Air must leave a thigh socket by itself but return only when the wearer presses a button; this is the housing for that valve, screwed in and out by wet fingers, 4,000 a year. It goes into a seat with an M20 × 1 thread that starts 3.5 mm below the socket's outer face and ends at 9 mm, a 22 mm bore above it, and a stop face 1.5 mm above zero. Inside it work a rubber disc 13.4 mm across with a 4.5 mm hole, a spring 8 mm across that presses its middle down, a button 13.9 mm across whose lower edge is 4.5 mm above zero and moves 2 mm, and a plunger with a stem up to 4.4 mm thick and a sealing ring 6.6 mm across that closes from below.

One turned acetal piece slides well against the button and shrugs off sweat. A 14 mm well runs through it, crossed by a web 2.5 mm thick, 3 mm below the socket's face.

The web does the valve's work. Four 1.5 mm holes lie on a radius of 5.1 mm: outside the spring and the plunger's ring, but under the disc, whose free rim lifts to let air out and falls shut again. The 4.5 mm hole in the middle takes the stem and opens when the plunger goes down.

The button fits its well closely, so three flutes 0.8 mm deep lead air past it; they start at 1.5 mm, below the pressed button. Outside come the M20 × 1 thread, a groove for a 19 × 1.5 O-ring and a 28 mm head, 7 mm high. Twelve shallow flutes round the head give wet fingers a grip.

The model, in OpenSCAD:

```openscad
// Valve body.

$fn = 96;
eps = 0.01;

valve_d = 28;
valve_thread = 20;
valve_l = 9;
valve_flange = 1.5;
valve_top = 8.5;
valve_round = 2;

// a grip for the fingers
flutes = 12;
flute_d = 4;
flute_depth = 0.8;

// like flutes in the well lead the air past the button
air_ways = 3;
air_way_floor = 1.5;

valve_bore_r = 11;
valve_seal_root = 9.8;
valve_seal_z = -1;
valve_well_r = 7;
valve_web = [-5.5, -3];
exhaust_d = 1.5;
exhaust_r = 5.1;
vent_bore = 4.5;

// A square groove in a turned outline, centred on z.
function groove(radius, root, z, width) = [
    [radius, z - width / 2],
    [root, z - width / 2],
    [root, z + width / 2],
    [radius, z + width / 2]
];

valve_out = [
    [valve_thread / 2 - 0.6, -valve_l],
    [valve_thread / 2, 0.6 - valve_l],
    [valve_thread / 2, -4.8],
    [9.3, -4.8],
    [9.3, -3.2],
    [valve_bore_r - 0.1, -3.2],
    each groove(valve_bore_r - 0.1, valve_seal_root, valve_seal_z, 2),
    [valve_bore_r - 0.1, valve_flange],
    [valve_d / 2, valve_flange],
    for (i = [0 : 24])
        [valve_d / 2 - valve_round + valve_round * cos(90 * i / 24),
         valve_top - valve_round + valve_round * sin(90 * i / 24)]
];

valve_in = [
    [valve_well_r, -valve_l],
    each groove(valve_well_r, vent_bore / 2,
                (valve_web[0] + valve_web[1]) / 2, valve_web[1] - valve_web[0]),
    [valve_well_r, valve_top]
];

// Half the section of a turned piece, from its outer and inner outlines.
module half_section(outside, inside) {
    polygon([
        each outside,
        for (i = [len(inside) - 1 : -1 : 0]) inside[i]
    ]);
}

// Places copies evenly around the z axis.
module around(radius, count) {
    for (k = [0 : count - 1])
        rotate([0, 0, 360 * k / count])
            translate([radius, 0, 0])
                children();
}

difference() {
    rotate_extrude()
        half_section(valve_out, valve_in);

    around(exhaust_r, 4)
        translate([0, 0, valve_web[0] - 1])
            cylinder(d = exhaust_d, h = valve_web[1] - valve_web[0] + 2);

    around((valve_d + flute_d) / 2 - flute_depth, flutes)
        translate([0, 0, valve_flange - eps])
            cylinder(d = flute_d, h = valve_top);

    around(valve_well_r - flute_d / 2 + flute_depth, air_ways)
        translate([0, 0, air_way_floor])
            cylinder(d = flute_d, h = valve_top);
}
```
